Dirt and water must be kept out of the open end of a brake pump, where a rod goes in and out. The piston's rear face at rest is the datum; minus is outwards.

The pump's mouth is a 22 mm bore, open at -9.5. It has a groove 23.4 mm in diameter from -5.0 to -4.2, and a circlip whose outer face is at -2 and whose gap, 5.1 mm wide, is at the mouth's lowest side. The rod is 6 mm thick, with a groove 4.8 mm in diameter from -20.5 to -18.5. It moves 10 mm inwards and tilts up to 8 degrees.

The space behind the piston must breathe, and any water must drain. The mouth's lowest side on the motorcycle is known to the fitter. Force on the rod should be negligible. Temperatures run from -40 to 120 °C, with traces of DOT 4. Quantity: 20,000 a year.

A bellows moves with the rod instead of rubbing on it. EPDM stands the fluid and the cold.

Between neck and circlip there is 16.5 mm at rest and 6.5 mm at full stroke. Two folds with a 0.9 mm wall take this up. They widen towards the rim, so the smaller can tuck into the larger, and the widest stays inside the 22 mm mouth.

The rim is 22.5 mm across, a light press fit, with a tapered bead that snaps into the groove. The neck's bore is 4.5 mm on the rod's 4.8 mm groove, so it follows the rod and bends aside as that tilts.

A notch 1 mm wide runs through the rim, inside the mouth. The rim ends against the circlip, which would cover the notch anywhere but at its gap. Fitted at the lowest side, in line with that gap, it breathes and drains.

The boot is injection moulded in halves that part along its axis, then stripped off the core.

The part in CadQuery (millimetres):

```python
"""Boot."""

import cadquery as cq

MOUTH_D = 22
CLIP_T = 1
PISTON_X = 23
BOOT_BEAD_D, BOOT_SLOT = 23.4, 0.8  # the boot's groove is too narrow to catch the circlip
WASHER_T = 1
ROD_GROOVE, ROD_GROOVE_D = (-20.5, -18.5), 4.8
BOOT_RIM, BOOT_RIM_R, BOOT_NECK_R, BOOT_WALL, BOOT_BEAD_W, BOOT_VENT = 3, 9.6, 4.4, 0.9, 0.5, 1
BOOT_FOLDS = [(4, -19.5), (7.9, -16.6), (4.9, -13.2), (9, -10), (6, -6.4), (10, -2.9)]  # middle of the bellows' wall, from neck to rim
MOUTH_GROOVE = PISTON_X - WASHER_T - CLIP_T
BOOT_END = MOUTH_GROOVE - PISTON_X

neck, rim, seat, (low, high) = ROD_GROOVE_D / 2 - 0.15, MOUTH_D / 2 + 0.25, BOOT_END - BOOT_RIM, ROD_GROOVE

folds = cq.Wire.makePolygon([cq.Vector(r, 0, z) for r, z in BOOT_FOLDS]).fillet(0.9)
bellows = (
    cq.Workplane("XZ")
    .newObject(folds.offset2D(BOOT_WALL / 2, "arc"))
    .toPending()
    .revolve(360, (0, 0, 0), (0, 1, 0))
)
neck_ring = (
    cq.Workplane("XZ")
    .polyline([(neck, low), (BOOT_NECK_R, low), (BOOT_NECK_R, high), (neck, high)])
    .close()
    .revolve(360, (0, 0, 0), (0, 1, 0))
)
rim_ring = (
    cq.Workplane("XZ")
    .polyline([
        (BOOT_RIM_R, seat), (BOOT_BEAD_D / 2, seat), (BOOT_BEAD_D / 2, seat + BOOT_BEAD_W), (rim, seat + BOOT_SLOT),
        (rim, BOOT_END - 0.6), (rim - 0.6, BOOT_END), (BOOT_RIM_R, BOOT_END),
    ])
    .close()
    .revolve(360, (0, 0, 0), (0, 1, 0))
)

# the room behind the piston breathes and drains here, inside the mouth, at the side that is lowest on the handlebar
vent = (
    cq.Workplane("XY", origin=(0, 0.5 - MOUTH_D / 2 - 2, seat))
    .box(BOOT_VENT, 2, BOOT_RIM, centered=(True, False, False))
)

result = bellows.union(neck_ring).union(rim_ring).cut(vent)
```
